- Holds the fixed end of one lifting chain on a stacker's mast.
- Datum: the chain's vertical axis.
- The chain ends in an M16 anchor bolt, which passes down through this piece and is held by nuts 24 mm across flats, above and below.
- Pull: straight up. Two chains share 1,200 kg of load and 110 kg of carriage, so 6.4 kN each.
- Support: the flat front face of an upright steel band, 12 mm thick and 100 mm high, 19 mm behind the axis.
- The 35 mm rod of a lift cylinder stands 57 mm ahead of the axis and 42 mm to one side.
- Lifts all day, indoors. 300 a year.

This is a short bracket in bending: 6.4 kN at 19 mm from its root is 122 Nm. A block 40 mm wide and 20 mm deep has a section modulus of 2,667 mm³, so the root sees 46 MPa. That is modest for S355, as it should be beside a weld that is loaded at every lift.

It is cut by laser from 20 mm plate and welded to the band. The plate lies flat for the bolt's sake: the laser cuts the hole with the outline, and the nuts bear on the plate's broad faces. Depth counts squared, so the same block on edge would be twice as strong, but the hole would leave only 1.25 mm of wall on each side.

The hole is 17.5 mm for the M16 bolt. The nose ends 19 mm ahead of it, and a nut's corners reach 14 mm, so the nut bears fully. The two front corners are rounded to 12 mm. The outline is otherwise plain, with the hole central, so one piece serves both sides of the mast.

The part in FreeCAD (millimetres):

```python
"""Mast anchor lug. The anchor's hole is the origin."""

import FreeCAD as App
import Part
from FreeCAD import Vector

CLEAR = {3: 3.4, 4: 4.5, 5: 5.5, 6: 6.6, 8: 9, 10: 11, 12: 13.5, 16: 17.5}
BAND_T = 12
BAND_BACK = -178
SHEAVE_X = -102
CHAIN_R = 45
LUG_T = 20
LUG_NOSE = 19
ANCHOR_THREAD = 16

length = SHEAVE_X - CHAIN_R - BAND_BACK - BAND_T + LUG_NOSE
part = Part.makeBox(length, 40, LUG_T, Vector(-LUG_NOSE, -20, 0))
nose = [e for e in part.Edges
        if abs(e.CenterOfMass.x + LUG_NOSE) < 0.01 and abs(e.CenterOfMass.z - LUG_T / 2) < 0.01]
part = part.makeFillet(12, nose)
part = part.cut(Part.makeCylinder(CLEAR[ANCHOR_THREAD] / 2, LUG_T + 2, Vector(0, 0, -1)))

result = part
Part.show(result)
```
